In the last 3 mm of an air cylinder's stroke, either way, the piston must draw along a 5 mm indicator rod that lies 30 mm from the axis of the 50 mm bore; this part, one on each rod end, is what the piston meets. Measured from the rod's end face, which has an M2.5 thread for a screw head 4.5 mm wide and 2.5 mm high, contact comes 6 mm inward, on a piston face that is flat from 13 to 24.8 mm off the bore's axis; the barrel's wall stands 3.5 mm inward, and the floor of the cap's slot, 5.6 mm wide and open to 12.8 mm from the rod's axis, 8.5 mm outward. The rod moves 3 mm each way, a spring and air load the contact with up to 28 + 14 = 42 N, and the 2,000 made a year see compressed air, a 200 °C bake and 40,000 cycles.

The piston has to be reached round the end of the barrel's wall, so the part is an L: a foot on the rod's end and a tip that reaches 6 mm inward, into the bore. Laser-cut 304 sheet with one bend gives that.

- **Tip:** it lies 8 to 10 mm from the rod's axis, which is 20 to 22 mm from the bore's, on the piston's flat face and clear of the bore's wall.
- **Thickness, 2 mm:** where the foot leaves the screw head, the stress is 42 × 7.75 / (5 × 2²/6) = 98 MPa. In 1 mm sheet it would be 390 MPa, and the foot would bend. Foot, screw head and travel take 2 + 2.5 + 3 = 7.5 of the 8.5 mm in the slot.
- **Width, 5 mm:** 0.3 mm of play each side lets the slot keep the finger from turning.
- **Bend:** the inside radius is one thickness, 2 mm. It starts 6 mm from the rod's axis, past the bore's edge at 5 mm.
- **Hole:** 2.7 mm, for the M2.5 screw.

The model, in CadQuery:

```python
"""Finger. Its tip is bent into the bore, where the piston meets it."""

import cadquery as cq

OVAL_L = 4.5
OVAL_SEAT = 5.5
PISTON_BOSS = 0.5
TRIP = 3
TRIP_SPARE = 0.5
TRIP_D = 5
TRIP_END = OVAL_SEAT - TRIP - TRIP_SPARE
FINGER_T = 2
FINGER_L = 10
FINGER_REACH = OVAL_L + PISTON_BOSS + TRIP - TRIP_END


def finger_plan(length):
    r = TRIP_D / 2
    return (
        cq.Workplane("XY")
        .moveTo(0, -r)
        .lineTo(length, -r)
        .lineTo(length, r)
        .lineTo(0, r)
        .threePointArc((-r, 0), (0, -r))
        .close()
        .moveTo(0, 0)
        .circle(1.35)
    )


inner = FINGER_L - FINGER_T

result = (
    cq.Workplane("XZ")
    .moveTo(-TRIP_D, -FINGER_T)
    .lineTo(FINGER_L - 2 * FINGER_T, -FINGER_T)
    .tangentArcPoint((FINGER_L, FINGER_T), relative=False)
    .lineTo(FINGER_L, FINGER_REACH)
    .lineTo(inner, FINGER_REACH)
    .lineTo(inner, FINGER_T)
    .tangentArcPoint((inner - FINGER_T, 0), relative=False)
    .lineTo(-TRIP_D, 0)
    .close()
    .extrude(TRIP_D, both=True)
    .intersect(finger_plan(FINGER_L).extrude(FINGER_REACH, both=True))
)
```
